This is the hand-turned spindle of a small air throttle. Depths are measured into the valve body from its outer face.

- Body: aluminium; M12 x 1 thread 17 mm deep; smooth 10 mm bore from 23 to 46 mm; there a flat floor with a sharp-edged 4 mm orifice. Air enters through the orifice and leaves by a side port between 33 and 45 mm.
- The spindle closes the orifice, and opens it gradually over about three turns.
- Seal to the outside: an O-ring 7 x 1.8 mm, always inside the smooth bore and above the side port.
- A 4 mm screw with a flat point enters from the side at 19 mm, its tip 4 mm from the axis. It must stop the spindle from being unscrewed.
- Turned by oily fingers; the setting must stay.
- Air at 0.5 bar, 1 bar at most.
- 3,000 needed each year.

All features share one axis, so the needle is turned from brass C360 bar in one chucking and nickel plated. Brass runs well in the body's thread.

The tip is a cone from 2 to 5 mm over 6 mm of length. It closes where it is 4 mm thick. Three turns of the M12 x 1 thread lift it 3 mm, so the cone is 2.5 mm thick at the orifice and 12.6 − 4.9 = 7.7 mm² is open.

The O-ring sits in a groove 7 mm in diameter and 2.65 mm wide. In the 10 mm bore its 1.8 mm cord is squeezed to 1.5 mm, which seals and gives the friction that keeps the setting.

A neck of 7.6 mm, 9 mm long, clears the screw's tip. Its lower shoulder meets the screw at full opening. When the cone closes, 2 mm of neck is still free and the head stands 1 mm off the body, so only the cone bears. The head is 24 mm across for oily fingers. On a smooth rim, plated nickel gives them too little grip against the O-ring's friction, so the rim has a straight knurl of 1 mm pitch over the 6.5 mm between its chamfers, rolled in the same chucking.

CAD program (build123d, mm):

```python
"""Flow needle, drawn two turns open: z = 0 is the body's outer face, and depths into the body are negative."""

from build123d import *

M12F = (12, 1)
NEEDLE = [(2, -48), (5, -42), (5, -29), (8.9, -29), (9.9, -28), (9.9, -13.4), (M12F[0], -12.3), (M12F[0], 3), (23, 3), (24, 3.5), (24, 10), (22, 11)]
NEEDLE_GROOVE = (7, -27, -24.35)
NEEDLE_RELIEF = (10.4, 1, 3)
NEEDLE_NECK = (7.6, -22, -13)
KNURL_D, KNURL_TEETH, KNURL_V = 24, 75, 0.6  # straight, 1 mm pitch; the V is the side of its 90 degree grooves


def turned(outside, inside=None):
    """A solid of revolution about z, from outlines that run the same way."""
    inside = inside or [(0, outside[0][1]), (0, outside[-1][1])]
    with BuildPart() as part:
        with BuildSketch(Plane.XZ):
            Polygon(*[(d / 2, z) for d, z in outside + inside[::-1]], align=None)
        revolve(axis=Axis.Z)
    return part.part


def rod(d, z0, z1, bore=0):
    return turned([(d, z0), (d, z1)], [(bore, z0), (bore, z1)])


def groove(d, z0, z1):
    return rod(d + 20, z0, z1, d)


with BuildPart() as needle:
    add(turned(NEEDLE))
    add([groove(*NEEDLE_GROOVE), groove(*NEEDLE_RELIEF), groove(*NEEDLE_NECK)], mode=Mode.SUBTRACT)
    with Locations((0, 0, 7)):  # the head's middle; the knurl runs out in the chamfers
        with PolarLocations(KNURL_D / 2, KNURL_TEETH, 180 / KNURL_TEETH):
            Box(KNURL_V, KNURL_V, 8, rotation=(0, 0, 45), mode=Mode.SUBTRACT)

result = needle.part
```
